A warehouse robot drives on two wheels, and each needs a tread on its iron hub, 600 a year in all. The hub's rim is 185 mm in diameter and 44 wide, with a 164 mm bore chamfered by 1 mm; the axle stands 100 mm above the floor, and there is 30 mm of room on either side of the wheel's middle plane. The tread carries 2.6 kN in normal running and up to 4.3 kN when braking in a bend, passes on 100 N m at up to 143 rpm, and runs on dry, smooth concrete that it must grip without sliding sideways off the rim.

The axle height asks for a 200 mm wheel, which leaves 7.5 mm of tread over the rim. TPU of 93 Shore A grips concrete and stands the load; I estimate that 2.6 kN squeezes the tread by 7%, about 0.5 mm, to be tested.

At 600 a year a mould pays, with the blasted and primed hub laid in as an insert, so the tyre bonds as it is injected. Turning on the spot drags the tread sideways, so the bond isn't left to hold alone: a 3 mm lip wraps each side of the rim and makes the tyre 50 wide. The lips reach in to 170 mm. That leaves 2 mm of bare rim outside the bore's chamfer, where the mould can seal on metal. The outer edges are rounded by 4 mm, so that they don't tear at floor joints.

CAD program (build123d, mm):

```python
"""Tyre. Polyurethane of 93 Shore A, injected round the hub's blasted and primed rim; its 2.6 kN squeeze the tread by 7%.
The axle lies along z, and z = 0 is one side of the hub's rim; the wheel's middle plane is at z = 22."""

from build123d import *

WHEEL_D = 200
WHEEL_W = 50
HUB_D = 185
TYRE_LIP_T, TYRE_LIP_D = 3, 170  # the tyre wraps round the hub's rim, so that it can't walk off
HUB_W = WHEEL_W - 2 * TYRE_LIP_T
UP = (Align.CENTER, Align.CENTER, Align.MIN)


def bores(points, d, z0, z1, mode=Mode.SUBTRACT):
    """Cylinders along z in the part that is being built."""
    with Locations(*[(x, y, min(z0, z1)) for x, y in points]):
        Cylinder(d / 2, abs(z1 - z0), align=UP, mode=mode)


def rod(d, z0, z1):
    bores([(0, 0)], d, z0, z1, Mode.ADD)


def bore(d, z0, z1):
    bores([(0, 0)], d, z0, z1)


with BuildPart() as tyre:
    rod(WHEEL_D, -TYRE_LIP_T, HUB_W + TYRE_LIP_T)
    fillet(tyre.edges().filter_by(GeomType.CIRCLE), 4)
    bore(HUB_D, 0, HUB_W)
    bore(TYRE_LIP_D, -WHEEL_W, WHEEL_W)

result = tyre.part
```
